- Floor plate of a free-standing robot palletizer; it carries the arm's pedestal, the cabinet and the electrics. 300 a year.
- Datum: x runs back from the cabinet's front, y from the centreline.
- Pedestal: M12 screws at (302 ± 150, ± 60) and (302 ± 60, ± 150), reaching 14 mm below the top face. Tilting load 1500 N m.
- Cabinet: M8 at x = 24 and 996, y = -170, 20 and 190.
- Electrics: M8 at x = 550.9, 740.9 and 930.9, y = 54. These screws also earth the floor plate.
- Button screws M8 x 12: x = -232, y = ±115 and ±155; x = 1030, y = ±242 and ±282.
- Welded below: front tube, rear face at x = -233.9; rear tube, x = 1004.2 to 1055; lengthwise tubes 76.2 mm wide at y = ±105 and ±235; side skirts, outer faces at y = ±330.
- Pallets stand at y = ±400. Dry halls, rough handling.

Everything bolts down from above, and tubes crowd the underside. A nut on an M12 screw at y = 60 would strike the tube whose edge is at y = 66.9. The plate therefore carries the threads itself.

The 1500 N m pull hardest on a screw when they tilt straight away from it. It stands 162 mm from the middle and takes 1500 x 0.162 / 0.1044 = 2.3 kN, where 0.1044 m² is the sum of the squared distances from the tilting axis. Plate of 12.7 mm gives an M12 slightly more than its own diameter of thread.

The outline is a plain rectangle, 1299 x 660 mm, flush with the skirts and the rear tube. In front it laps the cross tube by 10 mm, which leaves an edge to weld along. Corners are rounded to 4 mm.

S235 welds readily to the tubes. The outline is laser cut; the threads are drilled and tapped in a jig, so their places do not depend on the cut edge. Beads along the tubes' edges stop 10 mm short of any thread beside them: the M12 threads come within 0.9 mm of a tube, and the front M8 lie across the edge of one. The edges are broken by hand, and the welded base is powder coated with all threads plugged. They must stay bare, because the electrics' screws earth the plate through theirs.

The part in CadQuery (millimetres):

```python
"""Deck."""

import cadquery as cq

BASE_X = 302
DECK_T, DECK_FRONT, DECK_REAR, DECK_W = 12.7, -244, 1055, 660
REAR_FOOT = 262
DECK_SCREWS = [(x, side * y + step) for x, y in ((DECK_FRONT + 12, 135), (DECK_REAR - 25, REAR_FOOT)) for side in (-1, 1) for step in (-20, 20)]
POST_W = 177.8
SOLE_BOLTS = [(i * a, j * b) for a, b in ((150, 60), (60, 150)) for i in (-1, 1) for j in (-1, 1)]
CAB_L = 1020
HOOD_BOLTS = [(x, y) for x in (24, CAB_L - 24) for y in (-170, 20, 190)]
PLATE_Y = 30
PLATE_X = BASE_X + POST_W / 2
PLATE_FEET = (160, 350, 540)
PLATE_SCREW_Y = 24

DECK_THREADS = {12: [(BASE_X + x, y) for x, y in SOLE_BOLTS], 8: HOOD_BOLTS + DECK_SCREWS + [(PLATE_X + x, PLATE_Y + PLATE_SCREW_Y) for x in PLATE_FEET]}

deck = (
    cq.Workplane("XY", origin=(DECK_FRONT, 0, 0))
    .box(DECK_REAR - DECK_FRONT, DECK_W, DECK_T, centered=(False, True, False))
    .edges("|Z")
    .fillet(4)
)
for m, spots in DECK_THREADS.items():
    deck = deck.faces(">Z").workplane(origin=(0, 0, 0)).pushPoints(spots).hole(m)

result = deck
```
